If a cart's steering runs past its limit switch, a fixed post must stop it, one on each side of the drive unit; that is 80 posts a year. The post hangs under a 20 mm steel plate, from a 13.5 mm hole 172 mm off the steering axis. A 10 mm thick steel dog on the turning gear strikes it sideways with 4.0 kN, between 54 and 64 mm below the plate. The gear's teeth turn past at 157 mm radius, a little higher up. Beside one of the two posts the steering motor's bracket hangs from the same plate: down to 60 mm below the plate its leg comes within 16.9 mm of the middle of the hole, and from there downward its web comes within 14.8 mm. There is access for a screw from above.

The post is a cantilever, and the gear and the bracket limit how thick it can be. With a diameter of 25 mm it clears the teeth by 2.5 mm and the bracket by 2.3 mm. It is 64 mm long, so it reaches down to the dog's lower face; less the 1 mm chamfer at its end, it bears on 9 of the dog's 10 mm.

The blow acts 59 mm below the plate: 4.0 kN x 59 mm = 236 N m. At the top, where the M12 thread hollows the bar, this makes about 160 MPa, which C45 carries with room for shock.

An M12 screw from above holds it. With about 40 kN of preload its seat, a ring of 24 mm outside and 13.5 mm inside, starts to open on one side at 40 kN x 3.95 mm = 158 N m, so a full blow lifts that edge slightly, and the screw's tightness must be checked afterwards. The post would tip over only at 40 kN x 12 mm = 480 N m, twice the moment. The thread is 24 mm deep, enough for the 20 mm that an M12 x 40 screw brings through the plate.

Bright 25 mm bar needs no turning on its outside: it is faced, chamfered, tapped and blackened.

The model, in CadQuery:

```python
"""Steering stop. Z = 0 is its free lower end; its top, at Z = 64, meets the underside of the plate.

GEAR_Z and FLOAT_Z are the heights of the gear's and the plate's undersides from the floor.
"""

import cadquery as cq

GEAR_Z = 254
FLOAT_Z = 308
DOG_T = 10
STOP_D = 25
PITCH = {3: 0.5, 4: 0.7, 5: 0.8, 6: 1, 8: 1.25, 10: 1.5, 12: 1.75, 16: 2, 20: 2.5, 24: 3}


def drilled(body, d, depth, z=0):
    """Blind holes that end in the drill's point."""
    drill = (
        cq.Workplane("XZ")
        .polyline([(0, z), (d / 2, z), (d / 2, z - depth), (0, z - depth - 0.3 * d)])
        .close()
        .revolve(360, (0, 0, 0), (0, 1, 0))
    )
    return body.cut(drill)


def core(size):
    """The tap drill."""
    return round(size - PITCH[size], 1)


def tapped(body, size, depth, z=0):
    """Blind threads, drilled three pitches deeper."""
    thread = cq.Workplane("XY", origin=(0, 0, z)).circle(size / 2).extrude(-depth)
    return drilled(body.cut(thread), core(size), depth + 3 * PITCH[size], z)


STOP_POST_L, STOP_THREAD = FLOAT_Z - GEAR_Z + DOG_T, 24

post = (
    cq.Workplane("XY")
    .circle(STOP_D / 2)
    .extrude(STOP_POST_L)
    .faces("<Z")
    .edges()
    .chamfer(1)
    .faces(">Z")
    .edges()
    .chamfer(0.5)
)

result = tapped(post, 12, STOP_THREAD, z=STOP_POST_L)
```
